Under the drip pan of a kiosk's pickup well hang two motor slides, one for the cup lift and one for the shutter. Each needs something to hang from. The pan is 1.5 mm stainless steel, 257 mm wide between the well's side walls. It must stay tight, so no screw may pass through it.

A slide's top is a flat 3 mm steel flange with two 6.6 mm holes for M5 screws, 48 mm apart and centred across the well. It is offered up from below and shifted into line before the screws are tightened. The screws are M5 x 8.

Worst load: a service hand presses on the raised lift until its brake slips at 196 N, 30 mm to one side of the screws' line. With the slide's own weight that makes 230 N downward. The area is damp and is washed. 600 a year.

A bar welded under the pan gives the screws thread without piercing it. It is 304, like the pan, so the weld and the washed area don't rust.

The length is 250, nearly from wall to wall, so the load enters the pan beside its walls. The section is 25 x 6 flat bar. With 115 N on each screw, 101 from the bar's end, the moment is 11.6 N m. At a screw hole the modulus is 20 x 6² / 6 = 120 mm³, which gives 97 MPa. That is well under the yield of 304. The offset's twist, 5.9 N m, adds about 12 MPa.

The 6 mm thickness also suits the screws. An M5 x 8 through the 3 mm flange enters 5 and stops 1 short of the pan. Two M5 threads, 24 either side of the middle, are the only features. The bar is sawn, tapped and passivated. The weld's heat spoils that skin, and its tint would rust here, so the seam is pickled and passivated once the bar is on the pan.

The model, in build123d:

```python
"""Slide bar. Welded under the pan from wall to wall, so that a slide hangs on it with no screw through the pan."""

from typing import NamedTuple
from build123d import *

WELL_W = 260
PITCH = {2.5: 0.45, 3: 0.5, 4: 0.7, 5: 0.8, 6: 1, 8: 1.25, 10: 1.5}


class Drilled(NamedTuple):
    """A hole: its mouth, the way it runs, the drill and how deep it goes; then its thread, countersink, reamed size or fine pitch."""

    at: tuple
    along: tuple
    d: float
    depth: float
    tap: float = 0
    tap_depth: float = 0
    sink: float = 0
    ream: float = 0
    pitch: float = 0


def tapped(at, along, m, depth):
    return Drilled(at, along, round(m - PITCH[m], 1) if m > 3 else m - PITCH[m], depth + 2.5 * PITCH[m], m, depth)


def tapped_through(at, along, m, t):
    return tapped(at, along, m, t + 2.2 * PITCH[m])


def drills(holes):
    """What the drills, taps and countersinks take out."""
    cuts = []
    for h in holes:
        r, mouth = (h.ream or h.d) / 2, h.sink / 2
        side = [(mouth, -0.3), (mouth, 0), (r, mouth - r)] if h.sink else [(h.tap / 2, -0.3), (h.tap / 2, h.tap_depth), (r, h.tap_depth)] if h.tap else [(r, -0.3)]
        face = Face(Wire.make_polygon([(x, 0, z) for x, z in [(0, -0.3), *side, (r, h.depth), (0, h.depth + 0.6 * r)]]))
        cuts.append(Plane(h.at, z_dir=h.along).location * Solid.revolve(face, 360, Axis.Z))
    return cuts


def both(v):
    return (-v, v)


SLIDE_BAR_L, SLIDE_BAR_W, SLIDE_BAR_T, SLIDE_BAR_Y = WELL_W - 10, 25, 6, 8
HANGERS = [(x, SLIDE_BAR_Y) for x in both(24)]
SLIDE_BAR_HOLES = [tapped_through((x, 0, 0), (0, 0, 1), 5, SLIDE_BAR_T) for x, _ in HANGERS]
w = SLIDE_BAR_L
h = SLIDE_BAR_W
r = 0
t = SLIDE_BAR_T
holes = SLIDE_BAR_HOLES
cuts = None

with BuildPart() as part:
    with BuildSketch():
        RectangleRounded(w, h, r) if r else Rectangle(w, h)
    extrude(amount=t)
    if cuts:
        extrude(cuts, t, mode=Mode.SUBTRACT)
    if holes:
        add(drills(holes), mode=Mode.SUBTRACT)

result = part.part
```
